Induced current in this cage turns the four-pole motor of a bench vacuum pump, at about 1,400 rpm and with 0.7 N m at the start. It fills a steel core 51.4 mm across and 55 mm long, whose 17 closed slots of 25 mm² run from radius 16.2 to 24.9 mm and twist by 15° from end to end; the core's outside is ground afterwards. Measured from the core's end faces, the bearing housings stand 6 mm away in front and 7 mm behind, the winding's end turns begin at radius 26.8 mm, the shaft is 18.5 mm thick, the winding may reach 130 °C, and 10,000 cages are needed a year.

Seventeen twisted bars have to be joined at both ends without a resistive joint. Casting them straight into the core does this in one shot, and the twist then locks the cage in place. I use A380. It conducts less well than pure aluminium, which costs some slip but helps a small motor to start.

The slots fix the bars, so the end rings are the free choice. Each is 5 mm thick, which leaves 1 mm to the front bearing housing and 2 mm to the rear one. They run from radius 13.4 to 25.2 mm, so they cover the full depth of the bars and stay 0.5 mm inside the core's surface, clear of the grinding wheel.

A ring's section is about 11.4 × 5 = 57 mm². With four poles and 17 bars it carries 1.4 times a bar's current on 2.3 times the area, so the rings run cooler than the bars. Their sides are drafted for release.

The part in FreeCAD (millimetres):

```python
"""Rotor cage."""

import math

import FreeCAD as App
import Part
from FreeCAD import Vector

STACK_L = 55
SLOTS = 24
BARS = 17
SKEW = 360 / SLOTS
END_RING = 5

ORIGIN = Vector(0, 0, 0)
Z_AXIS = Vector(0, 0, 1)


def turned(*points):
    """A body of revolution about z through (r, z) points."""
    corners = [Vector(r, 0, z) for r, z in points]
    section = Part.Face(Part.makePolygon(corners + corners[:1]))
    return section.revolve(ORIGIN, Z_AXIS, 360)


def bar_section():
    """Outline of a bar, with its two outer corners rounded."""
    x_in, y_in = 16.2, 0.75
    x_out, y_out = 24.9, 2.35
    radius = 1.7

    flank = math.atan2(y_out - y_in, x_out - x_in)
    sweep = math.pi / 2 + flank
    cx = x_out - radius
    cy = y_out - radius * math.tan(sweep / 2)

    def on_arc(angle, side):
        return Vector(cx + radius * math.cos(angle), side * (cy + radius * math.sin(angle)), 0)

    inner_low, inner_high = Vector(x_in, -y_in, 0), Vector(x_in, y_in, 0)
    return Part.Wire([
        Part.LineSegment(inner_low, on_arc(sweep, -1)).toShape(),
        Part.Arc(on_arc(sweep, -1), on_arc(sweep / 2, -1), on_arc(0, -1)).toShape(),
        Part.LineSegment(on_arc(0, -1), on_arc(0, 1)).toShape(),
        Part.Arc(on_arc(0, 1), on_arc(sweep / 2, 1), on_arc(sweep, 1)).toShape(),
        Part.LineSegment(on_arc(sweep, 1), inner_high).toShape(),
        Part.LineSegment(inner_high, inner_low).toShape(),
    ])


def rotor_bars():
    """Tapered bars of 25 mm2, sized for the casting alloy and skewed by one stator slot."""
    spine = Part.Wire([Part.makeLine(ORIGIN, Vector(0, 0, STACK_L))])
    helix = Part.Wire(Part.makeHelix(STACK_L * 360 / SKEW, STACK_L, 1).Edges)
    sweep = Part.BRepOffsetAPI.MakePipeShell(spine)
    sweep.setAuxiliarySpine(helix, True, 0)
    sweep.add(bar_section())
    sweep.build()
    sweep.makeSolid()
    bar = sweep.shape()
    return [bar.rotated(ORIGIN, Z_AXIS, i * 360 / BARS) for i in range(BARS)]


rings = [
    turned((13.4, z), (25.2, z), (24.9, z + way * END_RING), (13.8, z + way * END_RING))
    for z, way in ((0, -1), (STACK_L, 1))
]
cage = rings[0].multiFuse(rings[1:] + rotor_bars())

result = cage
Part.show(result)
```
